- Lets a cable clamp made for 21 mm² also hold copper strands of 13, 8 and 5 mm². The user pulls it out for the thick cable.
- It sits in a blind bore. Datum: centre of the bore's floor, with distances measured outward.
- Bore: 8.5 mm across at the floor, widening 1° a side, with a flat roof 3.7 mm above the axis at the floor. The corner round the floor has a radius of 0.4 mm. At 8.9 mm it opens into a wider mouth for the insulation.
- An M6 set screw comes down through the roof at 4.3 mm. Its end is flat, 4 mm across, with a 45° chamfer.
- The screw presses with about 2,500 N and must grip even the thinnest strands.
- Up to 60 A passes from strands to bore wall.
- Needed: 200,000 a year.

Strands of 13 mm² at about 70 % fill make a bundle of 4.9 mm, which enters the 5.8 mm inner bore freely. A funnel to 6.8 mm gathers them.

Outside, the sleeve copies its seat with 0.1 mm of play: the same 1° taper, and a flat 3.6 mm above the axis. The flat stops it turning, so the side window always faces the screw. At 8.8 mm long it ends just short of the wider mouth.

The window runs to 2.8 mm below the axis and ends in the shape of the screw's point. The inner bore reaches 2.9 mm, so the screw can close it almost fully and 5 mm² strands are caught.

Zinc die casting gives taper, flat and window in one shot, with a slide for the window; nickel plating follows. The wall under the flat is about 0.65 mm on the window's inner side and 0.8 mm on its outer side, but thins to under 0.4 mm at both ends, which are the places to watch for poor filling.

The model, in CadQuery:

```python
"""Sleeve. Along z from its inner end, tapered and flatted like the blind bore it sits in; the set screw enters from +x."""

from math import radians, tan
import cadquery as cq

DRAFT, PLAY = 1, 0.1
FACE_X = 31.5
BORE_D, BORE_L = 8.5, 11  # at its floor, for 4 AWG cable
BORE_FLAT = 3.7  # a flat roof keys the sleeve and lengthens the set screw's thread
SET_X = 24.8
SET_THREAD = 6
SET_POINT = 4
SLEEVE_MOUTH = 6.8
SLEEVE_L, SLEEVE_BORE, SLEEVE_LEAD = 8.8, 5.8, 0.3
SET_TIP = 2.8  # below the cable's axis with no cable in
SLEEVE_X = FACE_X - BORE_L
TAPER = tan(radians(DRAFT))


def drafted(play=0):
    """The cable bore's shape from its floor, its walls leaning out by DRAFT; its flat roof lies at +x."""
    r, flat, spread = BORE_D / 2 - play, BORE_FLAT - play, SLEEVE_L * TAPER
    keyed = (
        cq.Workplane("XZ")
        .polyline([(-BORE_D, 0), (flat, 0), (flat + spread, SLEEVE_L), (-BORE_D, SLEEVE_L)])
        .close()
        .extrude(BORE_D, both=True)
    )
    return (
        cq.Workplane("XZ")
        .polyline([(0, 0), (r, 0), (r + spread, SLEEVE_L), (0, SLEEVE_L)])
        .close()
        .revolve(360, (0, 0, 0), (0, 1, 0))
        .intersect(keyed)
    )


def sleeve_window():
    """The room for the set screw; it runs past the axis and ends in the shape of the screw's point, so that the thinnest cable is gripped."""
    r, point = SET_THREAD / 2 + PLAY, SET_POINT / 2 + PLAY
    return (
        cq.Workplane("XZ", origin=(-SET_TIP, 0, SET_X - SLEEVE_X))
        .polyline([(0, 0), (0, point), (r - point, r), (BORE_D, r + BORE_D * TAPER), (BORE_D, 0)])
        .close()
        .revolve(360, (0, 0, 0), (1, 0, 0))
    )


# The bore is drafted to both ends, and a funnel gathers the strands
r, waist, funnel = SLEEVE_BORE / 2, SET_X - SLEEVE_X, (SLEEVE_MOUTH - SLEEVE_BORE) / 2
cable_bore = (
    cq.Workplane("XZ")
    .polyline([
        (0, 0),
        (r + waist * TAPER, 0),
        (r, waist),
        (r + waist * TAPER, SLEEVE_L - funnel),
        (SLEEVE_MOUTH / 2, SLEEVE_L),
        (0, SLEEVE_L),
    ])
    .close()
    .revolve(360, (0, 0, 0), (0, 1, 0))
)

sleeve = (
    drafted(PLAY)
    .faces("<Z")
    .edges()
    .chamfer(SLEEVE_LEAD)
    .cut(cable_bore)
    .cut(sleeve_window())
)

result = sleeve
```
